A track wheel turns on two 6003 bearings (17 mm bore, 10 mm wide) round a pin that stands still, and that pin is the job here. Measure from the wheel-side face of the inner support, a 6 mm aluminium plate whose rear lies flat on the machine's body, so nothing may stick out behind it. The bearings sit at 1.5 to 11.5 mm and 143.9 to 153.9 mm; a loose steel ring, 1.5 mm thick, lies between the plate and the first bearing's inner ring and passes inward side force to the plate. The outer support is a steel plate from 159 to 165 mm with a 17.1 mm hole; it is fitted last, from outside, and gives no hold along the pin. Weight and track pull together reach 2.8 kN on the wheel, 86 mm from the datum. Side forces in both directions must go into the inner plate. It works outdoors in mud, and 4,000 are made a year.

Side force has to end in the inner plate without anything behind it. So the axle has a flat head, 21 mm across and 1.8 mm thick, which sinks into a recess in the plate's rear. Next to it an 18.05 mm seat presses into the plate.

The rest is 16.99 mm, ground for the bearings; the whole axle is 172.8 mm long. A circlip groove at 154.4 mm holds the outer bearing with 0.5 mm of play. The plain end slides into the outer plate and passes it by 2 mm.

About 1.5 kN reaches the outer plate, 13.1 mm from the bearing's middle. That bends the axle with 20 N·m, or 41 MPa, and the groove sees less. C45 is ample, so the bearing's bore sets the diameter. It is turned, ground 0.02 mm under size on the seat and the bearings' diameter, then zinc-plated all over, 5 to 10 µm thick, which brings both up to size. Masking the bearings' places alone would not do: the inner bearing goes on from the plain end, and zinc on the length between would make that up to 17.01 mm, too thick for its bore.

The part in OpenSCAD (millimetres):

```openscad
// Axle.

$fn = 96;

HALF_L = 64.5;
HALF_PLAY = 0.7;
HUB_NOSE = 3;
BEARING_BORE = 17;
BEARING_W = 10;
AXLE_D = BEARING_BORE - 0.01;
AXLE_SEAT_D = 18;
AXLE_HEAD_D = 21;
AXLE_HEAD = 1.8;
AXLE_PLAY = 0.5;
SHIM_T = 1.5;
GEAR_L = 20;
CIRCLIP = [16.2, 1.1];  // DIN 471: groove, its width
INNER_ARM_T = 6;
OUTER_ARM_T = 6;
FRAME_OUT = 216;
FRAME_WALL = 6;
FRAME_BAND = 10;
BODY_Y = 55;

FRAME_IN = FRAME_OUT - FRAME_WALL;
OUTER_ARM_Y = FRAME_IN + FRAME_BAND;
ARM_Y = BODY_Y + INNER_ARM_T;
HUB_GROOVE = GEAR_L + 2 * HALF_L + HALF_PLAY;
HUB_L = HUB_GROOVE + 5.7;
OUTER_BEARING = HUB_L - HUB_NOSE - BEARING_W;
AXLE_GROOVE = SHIM_T + OUTER_BEARING + BEARING_W + AXLE_PLAY;
AXLE_TIP = OUTER_ARM_Y + OUTER_ARM_T + 2 - ARM_Y;
AXLE_TAIL = 0.2 - INNER_ARM_T;
AXLE_SEAT_R = AXLE_SEAT_D / 2 + 0.025;  // pressed into the inner arm

// The groove in a shaft of diameter d, from z up.
module circlip_groove(d, z) {
    groove = CIRCLIP[0];
    width = CIRCLIP[1];
    rotate_extrude()
        translate([groove / 2, z])
            square([(d - groove) / 2 + 1, width]);
}

module axle() {
    r = AXLE_D / 2;
    seat = AXLE_SEAT_R;
    head = AXLE_HEAD_D / 2;
    under = AXLE_TAIL + AXLE_HEAD;
    difference() {
        rotate_extrude()
            polygon([
                [0, AXLE_TAIL],
                [head, AXLE_TAIL],
                [head, under],
                [seat, under],
                [seat, -0.8],
                [r, -0.1],
                [r, AXLE_TIP - 1],
                [r - 1, AXLE_TIP],
                [0, AXLE_TIP]
            ]);
        circlip_groove(BEARING_BORE, AXLE_GROOVE);
    }
}

axle();
```
